- Two parallel guide rods, 5 mm across and 18 mm apart, carry a sliding arm. At each end of the arm one of these parts clamps both rods up into their seats.
- Datum: the axis of the clamping screw, midway between the rods; heights from the rods' axes.
- The rods stand 0.5 mm proud of the seat's face, and end 2.5 mm past the screw.
- Screw: 2.9 mm thread-forming, into plastic, about 200 N.
- Past the rods' ends a bar runs across the arm. Its end face has draft and is 5.1 to 5.4 mm from the screw, 6 to 9.4 mm above the rods' axes. The part may use it to keep from turning.
- The rods must not be able to work their way out lengthways.
- Wiped with isopropanol, never oiled.
- 6,000 a year.

One screw has to press on two rods, 9 mm to each side of it. A flat strip of 1.5 mm steel, 11 mm wide less the 3.4 mm hole, would see 100 N × 9 mm on a section modulus of 2.85 mm³: 316 MPa, more than soft 304 stands. So I bend one edge up into a flange 12.5 mm high, which carries the bending.

The same flange does two more jobs. Its inner face is 5.5 mm from the screw, 0.1 to 0.4 mm off the cross bar, so the plate can hardly turn as the screw is tightened. It also stands 3 mm beyond the rods' ends and catches them if they creep.

The plate is 24 mm wide, which covers both rods. It bears on the rods and not on the seat, as they stand 0.5 mm proud.

Stamping with one bend suits 6,000 a year. The hole keeps 2.3 mm to the edge and to the bend, more than the sheet's thickness.

The model, in build123d:

```python
"""Holding plate. Clamps both guide rods; its flange stiffens it, stops the rods' ends and stands close to the cross bar, so that it can hardly turn.

Z is the screw's axis and starts at the plate's underside, 4 mm below the rods' axes; X points past the rods' ends.
"""

from build123d import *

CUT = Mode.SUBTRACT
CLEAR = 3.4


def outline(points, radius=0, grow=0):
    """A polygon, grown all round and with rounded corners."""
    with BuildSketch() as sketch:
        Polygon(*points, align=None)
        if grow:
            offset(amount=grow, kind=Kind.INTERSECTION)
        if radius:
            fillet(sketch.vertices(), radius)
    return sketch.sketch


def rectangle(x0, x1, y0, y1, radius=0, grow=0):
    return outline([(x0, y0), (x1, y0), (x1, y1), (x0, y1)], radius, grow)


HOLDING_W, HOLDING_T, HOLDING_TOE, HOLDING_BEND, HOLDING_H = 24, 1.5, -4, 4, 12.5

back = HOLDING_BEND + 2 * HOLDING_T
with BuildPart() as plate:
    with BuildSketch(Plane.XZ):
        add(rectangle(-20, back, 0, 20, 2 * HOLDING_T))
        add(rectangle(-20, back, 0, 20, HOLDING_T, -HOLDING_T), mode=CUT)
        add(rectangle(HOLDING_TOE, back, 0, HOLDING_H), mode=Mode.INTERSECT)
    extrude(amount=HOLDING_W / 2, both=True)
    fillet(plate.edges().filter_by(lambda edge: abs(edge.length - HOLDING_T) < 0.01), HOLDING_T / 2)
    Hole(CLEAR / 2)

result = plate.part
```
